- Job: the filling mouth of a 20 litre pesticide tank on a spraying drone. It takes a screw cap and holds a strainer basket.
- Datum: the neck's axis and its top rim.
- Tank: blown HDPE. Its round opening is 112 mm outside and 107.2 mm inside, and ends 26 mm below the rim. The joint must be permanent and tight.
- Cap: 112 mm thread with 3 mm pitch, from 4 to 20 mm below the rim. Its skirt reaches 20 mm below the rim, and a flat gasket of 98 mm bore seals on the rim.
- Strainer: its flange is 103 mm across and must rest 12 mm below the rim. The basket below is no wider than 98 mm.
- Load: cap tightening by hand, and liquid slopping against the cap.
- Environment: pesticides, sun, 0 to 40 °C.
- Quantity: 15,000 a year.

The neck must join an HDPE tank for good, so it is HDPE too and can be hot-plate welded. Its foot is 5.5 mm wide, from 105.2 to 116.2 mm across, and covers the tank's 2.4 mm edge with 2.1 mm to spare outside and 1 mm inside. With a bore flush with the tank's 107.2 mm, a neck that sits 0.5 mm off centre would weld only 1.9 mm of that edge on one side.

Blow moulding wouldn't hold the thread and sealing rim closely enough. I injection-mould the ring with a little stock outside, then turn the 112 x 3 thread and the relief below it. The bore is 104 mm, which leaves a 4 mm rim for the gasket, 2.4 mm of it inside the thread's root. The wall under the thread is about 2.4 mm down to the ledge and about 2 mm below it.

A ledge 12 mm down narrows the bore to 100 mm and carries the 103 mm strainer flange. Its underside slopes back to the wall. The thick collar at the foot starts 21 mm below the rim, so the cap's 20 mm skirt clears it by 1 mm.

The relief is the thread's run-out. The cap's thread reaches 20 mm down and would jam on any plain 112 mm left above the collar, before the gasket seals: a thread that ended one pitch above the collar, 18 mm down, would stop the cap 2 mm short. So from 17 to 21 mm below the rim the neck is turned down to 108 mm, which clears the cap's 108.8 mm crests and leaves over four turns engaged. At least 1.5 mm of wall stays there; with a foot bore of 107.2 mm it would be only 1 mm. Tightening the cap squeezes the neck only between thread and rim, so the wall below bears just the torque and the liquid's push on the cap. In 1.5 mm of wall, 10 N m gives 0.4 MPa of shear, and 200 N, the weight of all 20 litres, gives 0.4 MPa of tension. Both are little for HDPE.

The part in CadQuery (millimetres):

```python
"""Filler neck. A threaded spout with a ledge for the strainer, hot-plate welded to the tank; origin on its rim."""

import cadquery as cq

TANK_WALL = 2.4
FILLER_D = 112
NECK_H = 26
NECK_BORE = 104
NECK_LEDGE = 12
RELIEF_D, RELIEF_START = 108, 17  # the thread's run-out, from so far below the rim down to the collar
FOOT_SPARE = 1  # the foot reaches so far inside the tank's edge, in case the neck sits off centre

moulded = False

r, bore, stock = FILLER_D / 2, NECK_BORE / 2, 0.2 * moulded
# The relief is turned with the thread; the moulding has none, so that it leaves its mould.
side = [(r + 2.2 * stock, 5 - NECK_H)] if moulded else [(r, -RELIEF_START), (RELIEF_D / 2, -RELIEF_START), (RELIEF_D / 2, 5 - NECK_H)]

result = (
    cq.Workplane("XZ")
    .polyline([
        (bore, 0),
        (r + stock, 0),
        *side,
        (r + 2, 5 - NECK_H),
        (r + 2.1, -NECK_H),
        (r - TANK_WALL - FOOT_SPARE, -NECK_H),
        (bore + 0.4, -NECK_LEDGE - 4),
        (bore - 1.9, -NECK_LEDGE - 2),
        (bore - 2, -NECK_LEDGE),
        (bore - 0.15, -NECK_LEDGE),
    ])
    .close()
    .revolve(360, (0, 0, 0), (0, 1, 0))
)
```
